- A robot backs into a dock, and sprung contacts there press on two of these to charge its battery: 20 A at 54 V, several times a day.
- Datum: the outer face of an insulating block, 26 thick, with an 8.5 mm hole for each contact. The holes are 52 apart.
- A cover surrounds each contact with a 34 mm hole. Its outer face is about 6.5 out from the datum.
- Behind the block: an M8 cable lug, 2 thick, and M8 nuts of 6.8 height.
- The battery's face is 56 behind the datum.
- The face is wiped at each docking and must not build up oxide.
- Two in each robot, so 800 a year.

Contact face and terminal are one turned piece, so there is no inner joint to heat up. Copper carries 20 A easily: the M8 core of about 33 mm² sees 0.6 A/mm². Silver plating, 5 µm, keeps the wiped face conductive where bare copper would tarnish.

The head is 30 across, a broad target for a robot that never docks in quite the same place. It leaves 2 mm to the cover's hole all round and 22 between the two heads. At 10 thick it stands about 3.5 proud of the cover, so the dock's contacts touch copper before the cover. Its edge is chamfered by 1, so that a sprung contact slides on.

The stud is 44 long. Block, nut, lug and second nut take 26 + 6.8 + 2 + 6.8 = 41.6. The first nut holds the contact, so the cable can come off without loosening it. Only the last 22 are threaded.

The part in OpenSCAD (millimetres):

```openscad
// Charge contact.

$fn = 96;

contact = [30, 10, 44];

// Revolves a closed outline of (diameter, z) points about z.
module turned(points) {
    rotate_extrude()
        polygon([for (p = points) [p[0] / 2, p[1]]]);
}

contact_profile = [
    [0, -contact[2]],
    [6.4, -contact[2]],
    [8, 0.8 - contact[2]],
    [8, 0],
    [contact[0], 0],
    [contact[0], contact[1] - 1],
    [contact[0] - 2, contact[1]],
    [0, contact[1]]
];

turned(contact_profile);
```
